Please close off the screw heads on the sides of a painted monitor arm link. There are four to an arm, so 200,000 a year.

Each screw sits in a round recess in the cast link, 13 mm across and 2.5 mm deep. Measured from the recess's floor, the screw's head rises to 1.3 mm. It is 10.5 mm across. The link turns about the screw, so the cover must not touch the head. The casting's recess varies a little in size, and nobody will fit covers by hand one at a time: they are pushed in and must stay. No load except a passing finger; office use.

A shallow cup, pushed into the recess, hides the head and needs no fastener. I mould it in white ABS.

The cup is 12.8 mm across and 2.7 mm high, so its rim stands on the recess's floor and its face ends 0.2 mm proud of the link. Twelve small ribs round the side reach up to 0.2 mm beyond the recess's wall. They are there to crush as the cap goes in and take up the spread in the recess's size, which a plain rim couldn't. They begin below the face, so they stay out of sight.

The ribs also need somewhere to go. A side 0.05 mm wider than the recess, as for a plain press fit, would leave them no room to crush into, and a small recess would squeeze the whole cap. At 12.8 mm across, the side gives them 0.1 mm of room all round and leaves a wall of 0.85 mm.

Inside, the hollow is 11.1 mm across and leaves 0.3 mm round the screw's head. The face is 1 mm thick, which leaves 0.4 mm above the head. Chamfers of 0.3 mm on both rims lead the cap in.

The part in FreeCAD (millimetres):

```python
"""Pivot cap. Its outer face lies at z = 0, and its rim stands on the recess's floor at z = -2.7."""

import FreeCAD as App
import Part
from FreeCAD import Vector

END_PLAY = 0.3
RIB_ROOM = 0.1  # between the cap's side and the recess's wall, for the ribs to crush into
CAP_D = 13
CAP_H = 2.7
CAP_RIB = 0.2
PIVOT_HEAD = 10.5

cap = Part.makeCylinder(CAP_D / 2 - RIB_ROOM, CAP_H, Vector(0, 0, -CAP_H))
cap = cap.makeChamfer(0.3, [e for e in cap.Edges if isinstance(e.Curve, Part.Circle)])

# crush ribs
rib = Part.makeCone(
    0.4, 0.5, CAP_H - 1.4, Vector(CAP_D / 2 + CAP_RIB - 0.5, 0, -1 - (CAP_H - 1.4))
)
ribs = [rib.rotated(Vector(0, 0, 0), Vector(0, 0, 1), i * 360 / 12) for i in range(12)]

pocket = Part.makeCylinder(PIVOT_HEAD / 2 + END_PLAY, 2, Vector(0, 0, -1 - 2))

result = cap.fuse(ribs).cut(pocket).removeSplitter()
Part.show(result)
```
